This is the fixed foot of a 1700 mm robot arm, sunk into the top of a cabinet. Its underside, the datum, rests on a steel plate with eight M12 threads and two opposite 8 mm pins, one round and one diamond, 8 mm proud, all on a 250 mm circle. At 130 mm height it takes the turning drive: a flange 228 mm across with sixteen M6 screws on a 214 mm circle, and a pilot 180 mm across and 8 long. The drive hangs down inside, 122 mm across, and its wiring runs on through the open underside. An M20 x 1.5 power socket and an M12 x 1 signal socket must face one side, below 128 mm, the underside of the cabinet's top. The foot is lowered through a 280 mm hole. It sees 1600 N m of tilt and 802 N m of torque; 300 are made a year.

A hollow, flared column with two flanges would waste most of a solid block, and 300 a year don't pay for a die. I cast it in sand, in A356, round one core that leaves through both ends.

The wall is 6 mm. At 200 mm across, 1600 N m gives about 9 MPa, so casting practice sets the thickness more than load does. The foot is 276 mm across, which passes the 280 mm hole with 2 mm all round. The worst M12 sees 4 x 1600 / (8 x 0.25) = 3.2 kN, and its head bears on a ring faced to 15 mm thick.

The top is bored to 180 mm, 14 deep, so the 8 mm pilot never touches bottom. Its M6 threads run right through the flange, which is about 16 mm thick there. Bosses on the flank give the two sockets flat faces and enough thread, at 70 and 38 mm height. Each end is machined in one clamping.

The model, in CadQuery:

```python
"""Base."""

import cadquery as cq

BASE_TOP, COLUMN_R, FOOT_R, FOOT_T, FOOT_SEAT, FOOT_SEAT_R = 208, 100, 138, 22, 15, 115.5
BASE_FLARE = [(113, FOOT_T), (105, 45), (101, 80), (COLUMN_R, 112)]  # below the deck
WALL = 6
STOCK = 2.5
PRINT = 35
LEAD_IN = 0.6
BASE_PCD = 250
BASE_BOLTS = 8
BASE_DOWEL = 8
BASE_SOCKET_Z = 70
SIGNAL_SOCKET_Z = 38
BASE_SOCKET_R = 108

# the size 40 cup drive that seats in the top
TURRET_OD, TURRET_PCD, TURRET_M = 228, 214, 6
TURRET_LIP, TURRET_MOUNT_Z, TURRET_SEAT_T = 4, -74, 16
TURRET_CARRIER = 180
CUP_SCREWS = 16
CARRIER_PILOT = 8
CLEAR_M12 = 13.5

BASE_END = BASE_TOP - TURRET_LIP + TURRET_MOUNT_Z


def across(v, axis):
    """The unit vector square to the axis, on v's side of it."""
    return (v - axis * v.dot(axis)).normalized()


def corner_arc(spline, end, point, radius):
    """The arc that rounds the corner between a spline's end (0 or 1) and the line from there to a point, and where on the spline it ends."""
    corner = spline.positionAt(end)
    line = (point - corner).normalized()
    normal = across(spline.tangentAt(end) * (1 - 2 * end), line)
    low, high = 0, 0.1
    for _ in range(50):
        middle = (low + high) / 2
        at = abs(end - middle)
        touch = spline.positionAt(at)
        centre = touch + across(line, spline.tangentAt(at)) * radius
        if (centre - corner).dot(normal) < radius:
            low = middle
        else:
            high = middle
    crown = centre + (corner - centre).normalized() * radius
    return cq.Edge.makeThreePointArc(centre - normal * radius, crown, touch), at


def barrel(rows, before, after):
    """A smooth solid of revolution through the rows; straight corners lead into and out of them."""
    rows, before, after = ([cq.Vector(r, 0, z) for r, z in points] for points in (rows, before, after))
    spline = cq.Edge.makeSpline(rows)
    low_arc, start = corner_arc(spline, 0, before[-1], 3)
    high_arc, end = corner_arc(spline, 1, after[0], 3)
    curve = spline.trim(spline.paramAt(start), spline.paramAt(end))
    straight = cq.Wire.makePolygon(
        [
            high_arc.startPoint(),
            *after,
            cq.Vector(0, 0, after[-1].z),
            cq.Vector(0, 0, before[0].z),
            *before,
            low_arc.startPoint(),
        ]
    )
    section = cq.Wire.assembleEdges([low_arc, curve, high_arc, *straight.Edges()])
    return (
        cq.Workplane("XZ")
        .add(section)
        .toPending()
        .revolve(360, (0, 0, 0), (0, 1, 0))
        .rotate((0, 0, 0), (0, 0, 1), 90)
    )


def inside(rows, wall, z0, z1):
    """Rows from z0 to z1 that lie one wall within the given ones."""
    curve = cq.Edge.makeSpline([cq.Vector(r, z) for r, z in rows])
    fine = [(curve.positionAt(k / 120), curve.tangentAt(k / 120)) for k in range(121)]
    inner = []
    for k in range(6):
        z = z0 + (z1 - z0) * k / 5
        point, tangent = min(fine, key=lambda spot: abs(spot[0].y - z))
        inner.append((point.x - wall / tangent.y, z))
    return inner


def boss(x, z, r, root_r, length):
    """A conical boss that looks along x and ends at the given x."""
    return cq.Solid.makeCone(root_r, r, length, cq.Vector(x - length, 0, z), cq.Vector(1, 0, 0))


base_skin = (
    barrel(
        BASE_FLARE,
        before=[(FOOT_R, 0), (FOOT_R, FOOT_SEAT - 1)],
        after=[(TURRET_OD / 2, BASE_END - 14), (TURRET_OD / 2, BASE_END)],
    )
    # bosses for the connectors
    .union(boss(BASE_SOCKET_R, BASE_SOCKET_Z, 17, 21, 11))
    .union(boss(BASE_SOCKET_R + 4, SIGNAL_SOCKET_Z, 9.5, 12, 9))
)

# The cored opening, which ends under the cup drive's flange
base_room = barrel(
    inside(BASE_FLARE, WALL, FOOT_T + 2, BASE_END - 26),
    before=[(108, -PRINT), (108, 8)],
    after=[(TURRET_CARRIER / 2 - STOCK, BASE_END - 17), (TURRET_CARRIER / 2 - STOCK, BASE_END + PRINT)],
)
base = base_skin.cut(base_room)

# The machined seat for the drive's carrier, with a lead-in
base = (
    base.faces(">Z")
    .workplane(origin=(0, 0, BASE_END))
    .circle(TURRET_CARRIER / 2)
    .cutBlind(-(CARRIER_PILOT + 6))
)
base = base.faces(">Z").edges(cq.selectors.RadiusNthSelector(0)).chamfer(LEAD_IN)

# Tapped holes for the drive's flange
base = (
    base.faces(">Z")
    .workplane(origin=(0, 0, BASE_END))
    .polarArray(TURRET_PCD / 2, 180 / CUP_SCREWS, 360, CUP_SCREWS)
    .hole(TURRET_M, TURRET_SEAT_T + 2)
)

# The foot's seat, bolt holes and dowel holes
foot_seat = (
    cq.Workplane("XY", origin=(0, 0, FOOT_SEAT))
    .circle(3 * FOOT_R / 2)
    .circle(FOOT_SEAT_R)
    .extrude(FOOT_T + 1 - FOOT_SEAT)
)
bolts = (
    cq.Workplane("XY")
    .polarArray(BASE_PCD / 2, 180 / BASE_BOLTS, 360, BASE_BOLTS)
    .circle(CLEAR_M12 / 2)
    .extrude(FOOT_SEAT + 1)
)
dowels = (
    cq.Workplane("XY")
    .pushPoints([(0, BASE_PCD / 2), (0, -BASE_PCD / 2)])
    .circle((BASE_DOWEL + 0.02) / 2)
    .extrude(8.5)
)
base = base.cut(foot_seat).cut(bolts).cut(dowels)

# Threaded sockets for the connectors, M20 and M12
base_socket = cq.Workplane("YZ", origin=(BASE_SOCKET_R, 0, BASE_SOCKET_Z)).circle(20 / 2).extrude(-16)
signal_socket = cq.Workplane("YZ", origin=(BASE_SOCKET_R + 4, 0, SIGNAL_SOCKET_Z)).circle(12 / 2).extrude(-15)

result = base.cut(base_socket).cut(signal_socket)
```
